Under a sliding table, an energy chain 100 mm wide lies on a carriage and rolls over as the table moves. Design the tray for its lower run, 60 a year. Heights are from the floor, depths from the inner face of the carriage's cross beam, which spans heights of 200 to 350 mm, and lengths from the carriage's centre. The chain's underside is at 97 mm and its middle 80 mm deep. Its bend reaches 606 mm to the left. Its end bracket, 132.5 mm wide, ends 520 mm to the right, with two M5 screws at 495 mm, 116 mm apart. A 6 mm switch bracket joins the tray's far side, 160 mm deep and 484 mm to the right, up to a height of 140 mm. Floor markers 80 mm high pass below. Chain and cables weigh about 100 N.

One folded sheet can be floor, fence and hanger together. I use 3 mm S235, laser cut and bent twice, because it is welded to the beam and 3 mm still takes an M5 thread for the chain's bracket.

The rear wall is 166 mm high, so it rises from the tray's underside at 94 mm to 260 mm and laps the beam by 60 mm for the weld. The front wall is 50 mm high. It keeps the chain in and ends at 144 mm, just above the switch bracket that is welded to it. Between the walls there are 154 mm, which leaves about 11 mm on either side of the end bracket.

The length of 1,180 mm runs from 640 mm left to 540 mm right. That carries the bend at full stroke with 34 mm to spare, and the whole bracket. The underside clears the floor markers by 14 mm.

The part in build123d (millimetres):

```python
"""Cable tray.

The origin is the middle of its underside: 94 above the floor, 80 from the beam's inner face and 50 left of the carriage's centre. x runs to the right, and the beam is toward -y.
"""

from build123d import *

PITCHES = {4: 0.7, 5: 0.8, 6: 1, 8: 1.25, 10: 1.5, 12: 1.75, 16: 2, 18: 1, 19: 1, 20: 1.5, 22: 1.5, 24: 1.5, 30: 1.5}
CHAIN_END_SCREW = 45
CABLE_TRAY = (1180, 160, 3)
CABLE_TRAY_X = -50
TRAY_WALLS = (166, 50)
TRAY_CHAIN_X = 450
CLAMP_SCREWS = (-58, 58)
BASE = (Align.CENTER, Align.CENTER, Align.MIN)


def core_depth(d, depth):
    return depth + max(4, 4 * PITCHES[d])


def pan(w, h, t, south=0, north=0, west=0, east=0):
    """Sheet on z = 0, w x h outside, with flanges of those heights bent up at a radius of one thickness."""
    x0, x1, y0, y1 = -w / 2 + 2 * t * bool(west), w / 2 - 2 * t * bool(east), -h / 2 + 2 * t * bool(south), h / 2 - 2 * t * bool(north)
    with BuildPart() as part:
        with Locations(((x0 + x1) / 2, (y0 + y1) / 2)):
            Box(x1 - x0, y1 - y0, t, align=BASE)
        for high, start, out, length in ((south, (x0, y0), (0, -1), x1 - x0), (north, (x1, y1), (0, 1), x1 - x0), (west, (x0, y1), (-1, 0), y1 - y0), (east, (x1, y0), (1, 0), y1 - y0)):
            if high:
                with BuildSketch(Plane((*start, 0), x_dir=(*out, 0), z_dir=(out[1], -out[0], 0))):
                    with BuildLine():
                        RadiusArc((0, 0), (2 * t, 2 * t), -2 * t)
                        Polyline((2 * t, 2 * t), (2 * t, high), (t, high), (t, 2 * t))
                        RadiusArc((t, 2 * t), (0, t), t)
                        Line((0, t), (0, 0))
                    make_face()
                extrude(amount=-length)
    return part.part


TRAY_TAPS = [((TRAY_CHAIN_X + CHAIN_END_SCREW - CABLE_TRAY_X, y, CABLE_TRAY[2]), (0, 0, -1), 5, CABLE_TRAY[2]) for y in CLAMP_SCREWS]
shape = pan(*CABLE_TRAY, *TRAY_WALLS)
holes = TRAY_TAPS
blind = False

with BuildPart() as part:
    add(shape)
    for at, way, d, depth in holes:
        with Locations(Plane(at, z_dir=way)):
            Cylinder(d / 2, depth, align=BASE, mode=Mode.SUBTRACT)
            if blind:
                Cylinder((d - PITCHES[d]) / 2, core_depth(d, depth), align=BASE, mode=Mode.SUBTRACT)

result = part.part
```
